On a flying camera carrier the tilt drive's output hub ends inside the lower end of a yoke arm. This piece ties the two together so that they can't turn against each other, and keeps rain out of the joint.

Hub and arm end flush in one plane, which is the datum, with the tilt axis as centre. The arm's end is 50 mm square, with M4 threads at (±19, ±19). The hub fits closely in a 30 mm bore and has six M4 threads on a 20 mm circle, two of them at (±10, 0). The hub's fit in the bore carries the weight. This piece sees the torque, 8 N m at peak, in both directions. It alone also keeps the hub from sliding along the bore, as the bearing in the other arm floats: 200 N either way, from a head of about 10 kg in a 2 g jolt.

It must come off from outside with a hex key, to free the drive. Ten a year.

Two flush faces call for a flat plate. I laser-cut it from 4 mm 5052 sheet, 50 mm square to match the arm, with 3 mm corners.

The inner screws have the harder job, being only 10 mm from the axis: 8 N m / (6 x 0.010 m) = 133 N each. On 4 mm of plate and a 4 mm screw that is 8 MPa. The corner screws, 26.9 mm out, see 74 N each. Between neighbouring inner holes 5.5 mm of metal remains.

The side force bends the plate between its two rows of corner screws, 38 mm apart: 200 N x 38 mm / 4 = 1900 N mm. Across the middle, less two holes, 41 mm of width is left, which gives 17 MPa. The sheet yields at about 190 MPa.

There is no hole in the middle, so the plate also closes the bore against rain. All ten holes are 4.5 mm, which lets the plate settle over both patterns before the screws are tightened. Their clamping then holds the torque by friction.

The model, in build123d:

```python
"""Torque plate."""

from math import cos, radians, sin, sqrt
from build123d import *

CLEAR = {2: 2.4, 3: 3.4, 4: 4.5, 5: 5.5, 6: 6.6}
arm_end_w = 50
end_screws = 19
end_cover_t = 4
tilt_pcd = 20
DOWN = (Align.CENTER, Align.CENTER, Align.MAX)


def top(z):
    """A face that looks up, at height z."""
    return Plane.XY.offset(z)


def circle_of(pcd, count, start=0):
    return [(pcd / 2 * cos(radians(start + k * 360 / count)), pcd / 2 * sin(radians(start + k * 360 / count))) for k in range(count)]


def bore(face, spots, d, depth, mouth=0):
    """Round holes; mouth chamfers them."""
    with Locations(face), Locations(*spots):
        Cylinder(d / 2, depth, align=DOWN, mode=Mode.SUBTRACT)
        if mouth:
            Cone(d / 2, d / 2 + mouth, mouth, align=DOWN, mode=Mode.SUBTRACT)


def end_cover():
    with BuildSketch() as sketch:
        RectangleRounded(arm_end_w, arm_end_w, 3)
    extrude(sketch.sketch, end_cover_t)
    bore(top(end_cover_t), circle_of(2 * end_screws * sqrt(2), 4, 45), CLEAR[4], end_cover_t)


with BuildPart() as part:
    end_cover()
    bore(top(end_cover_t), circle_of(tilt_pcd, 6), CLEAR[4], end_cover_t)

result = part.part
```
